Halfway along a drone's arm is a joint that folds 90 degrees down by hand, and this piece, 2,400 a year, is its hub-side half: it ends a 30 mm tube and meets the outer half on a flat face, which is the datum, with the tube's axis. The outer half has a 40 mm contact face and an 8 mm wide tongue of 4 mm radius on a 4 x 20 mm pin, 5 mm behind the face and 15 mm below the axis; a locking sleeve of 40.5 mm bore pulls toward the outer half with a lip of 36.4 mm bore, whose working face is 11 mm back, must ride on a 33 x 2 mm O-ring centred 14 mm back, and slides some 20 mm clear, to be stopped by M3 screw heads 41.5 mm back. Flight bends the joint with 36 N m, so the lip pulls with 940 N at the lower edge, and a 10.5 mm bundle of leads passes through.

Most surfaces are round, so the piece is turned from 7075 bar; the fork is milled afterwards and its pin hole reamed through both cheeks at once.

A 40 mm collar, 11 mm long, gives the lip a 1.8 mm shoulder. Behind it the body drops to 36 mm, on which the sleeve slides back. The O-ring's groove is cut to 33 mm, so the lip squeezes the ring by 15 %.

The tube's socket is 30.1 mm wide and 30 mm deep, for a bonded fit. Two M3 threads near its mouth pin the tube, and their screw heads stop the sleeve. A 19 mm passage flares to 21.6 mm at the face, to spare the leads when the arm folds.

The fork is 8.1 mm wide, which guides the tongue closely. Its cheeks are rounded to 5 mm about the pin, so the outer half's face can swing past them.

The part in FreeCAD (millimetres):

```python
"""Inner knuckle. The hub's half of the fold, about the face that the other half meets. The sleeve pulls on its collar, and a fork at its lower edge holds the pin."""

import math

import FreeCAD as App
import Part
from FreeCAD import Vector

EDGE = 0.5  # lead-in chamfer
GLUE_GAP = 0.1
TUBE_D = 30
SOCKET_D, SOCKET_DEPTH = 36, 30
CABLE_BORE, FLARE_D, FLARE_L = 19, 21.6, 3  # the cable way flares toward the fold
INNER_L = 47
COLLAR_D, COLLAR_L = 40, 11
RING_BORE_D = 33
RING_GROOVE = 2.7
RING_X = -14
PIN_X = -5
PIN_Z = -15
PIN_D = 4
PIN_FIT = 0.03
FORK_W = 8.1
FORK_DEPTH = 9.2
PIN_SPOT_D = 6
PIN_SPOT_Y = 10.5
STOP_SCREW_X = -41.5


def half_section(outside, inside):
    """The section of a round piece about Z, from (diameter, z) steps that run upward."""
    points = [Vector(d / 2, 0, z) for d, z in [*outside, *inside[::-1]]]
    return Part.Face(Part.makePolygon(points + points[:1]))


def along_x(sketch):
    """The same section, laid about X."""
    return sketch.rotated(Vector(0, 0, 0), Vector(0, 1, 0), 90)


TUBE_SEAT = TUBE_D + GLUE_GAP
RING_SPAN = (RING_X - RING_GROOVE / 2, RING_X + RING_GROOVE / 2)
INNER_OUTSIDE = [(SOCKET_D - 2, -INNER_L), (SOCKET_D, 1 - INNER_L), (SOCKET_D, -COLLAR_L), (COLLAR_D - 0.4, -COLLAR_L), (COLLAR_D, 0.2 - COLLAR_L), (COLLAR_D, -EDGE), (COLLAR_D - 2 * EDGE, 0)]
INNER_INSIDE = [(TUBE_SEAT + 2 * EDGE, -INNER_L), (TUBE_SEAT, EDGE - INNER_L), (TUBE_SEAT, SOCKET_DEPTH - INNER_L), (CABLE_BORE + 2, SOCKET_DEPTH - INNER_L),
                (CABLE_BORE, SOCKET_DEPTH - INNER_L + 1), (CABLE_BORE, -FLARE_L), (FLARE_D, 0)]

knuckle = along_x(half_section(INNER_OUTSIDE, INNER_INSIDE)).revolve(Vector(0, 0, 0), Vector(1, 0, 0), 360)
ring = along_x(half_section([(COLLAR_D, x) for x in RING_SPAN], [(RING_BORE_D, x) for x in RING_SPAN]))
knuckle = knuckle.cut(ring.revolve(Vector(0, 0, 0), Vector(1, 0, 0), 360))
knuckle = knuckle.cut(Part.makeBox(FORK_DEPTH, FORK_W, COLLAR_D, Vector(-FORK_DEPTH, -FORK_W / 2, -COLLAR_D)))

# the fork's cheeks are rounded about the pin
r = -PIN_X
y = -COLLAR_D / 2
bottom = Vector(PIN_X, y, PIN_Z - r)
middle = Vector(PIN_X + r * math.sqrt(0.5), y, PIN_Z - r * math.sqrt(0.5))
front = Vector(PIN_X + r, y, PIN_Z)
outer = Part.makePolygon([front, Vector(PIN_X + 2 * r, y, PIN_Z), Vector(PIN_X + 2 * r, y, PIN_Z - 2 * r), Vector(PIN_X, y, PIN_Z - 2 * r), bottom])
corner = Part.Face(Part.Wire([Part.Arc(bottom, middle, front).toShape()] + outer.Edges))
knuckle = knuckle.cut(corner.extrude(Vector(0, COLLAR_D, 0)))

knuckle = knuckle.cut(Part.makeCylinder(PIN_SPOT_D / 2, COLLAR_D, Vector(PIN_X, PIN_SPOT_Y, PIN_Z), Vector(0, 1, 0)))
knuckle = knuckle.cut(Part.makeCylinder((PIN_D + PIN_FIT) / 2, COLLAR_D, Vector(PIN_X, -COLLAR_D / 2, PIN_Z), Vector(0, 1, 0)))
knuckle = knuckle.cut(Part.makeCylinder(3 / 2, COLLAR_D, Vector(STOP_SCREW_X, 0, -COLLAR_D / 2)))

result = knuckle.removeSplitter()
Part.show(result)
```
